A rescue buoy's handle is bolted down from below, right through the foam-filled hull. I need the piece that lines this passage and keeps water out of the hull.

Datum: the deck's outer face on the bolt's axis, z = 0, up positive.
- Deck: linear LDPE, 5 mm thick, with a 16 mm hole.
- Bottom skin: the same material and thickness, with a 27 mm hole parallel to the axis. Its outer face crosses the axis at z = -121.3 and rises 13° toward the bow and 4° outboard.
- An M6 bolt comes up from below with an 18 mm washer. A steel sleeve, 9 mm outside, has its lower end at z = -10. Washer and sleeve carry the preload.

Foam is poured round the piece; salt water stands inside it. We build 3,000 a year.

The joint to deck and bottom has to stay watertight for years, so I choose LDPE, which welds to the hull. The piece is an injection-moulded cup, open downward.

- The body is 27 mm across at the mouth, to fill the bottom hole, and tapers upward by 0.55° a side for release.
- The 2.5 mm wall leaves a bore of 19.8 mm at the top, so the 18 mm washer passes.
- The floor is 5 mm thick, from z = -5 to -10. Its underside is level with the sleeve's end, so the washer bears on steel and the plastic isn't squeezed.
- A 16 mm spigot centres the tube in the deck's hole and stops 0.5 mm below the deck's face.
- The sleeve's hole is 9.4 mm at the bottom and 9.2 mm at the top.
- The mouth is cut at 14°, rising toward the bow. It lies 0.3 to 2.1 mm inside the bottom skin's outer face, and the second weld fills that step.

CAD program (OpenSCAD, mm):

```openscad
// Bolt tube. Welded into deck and bottom, so that the handle's bolt lies outside the buoyant room.

$fn = 96;

hull_wall = 5;

// under the handle's bolts
bolt_tube_d = 27;
bolt_tube_l = 120;
bolt_tube_wall = 2.5;
bolt_tube_slant = 14;
bolt_spigot = 16;
bolt_floor = 5;
bolt_sleeve = 9;

// A round pin of diameter d at height start, which narrows toward end by the draft.
module pin(d, start, end, draft = 0) {
    translate([0, 0, start])
        cylinder(h = end - start, r1 = d / 2, r2 = d / 2 - (end - start) * tan(draft));
}

// It hangs under the deck, whose outer face is z = 0; the bow lies toward +Y.
module bolt_tube_form(wall = 0) {
    top = -hull_wall - bolt_floor * wall / bolt_tube_wall;
    pin(bolt_tube_d - 2 * wall, -bolt_tube_l - hull_wall, top, 0.55);
}

// All that lies below the slanted mouth.
module below_bolt_tube_mouth() {
    translate([0, 0, -bolt_tube_l])
        rotate([bolt_tube_slant, 0, 0])
            translate([-bolt_tube_d, -bolt_tube_d, -bolt_tube_d])
                cube([2 * bolt_tube_d, 2 * bolt_tube_d, bolt_tube_d]);
}

difference() {
    union() {
        bolt_tube_form();
        pin(bolt_spigot, -hull_wall, -0.5, 0.55);
    }
    bolt_tube_form(bolt_tube_wall);
    pin(bolt_sleeve + 0.4, -hull_wall - bolt_floor - 1, 1, 0.55);
    below_bolt_tube_mouth();
}
```
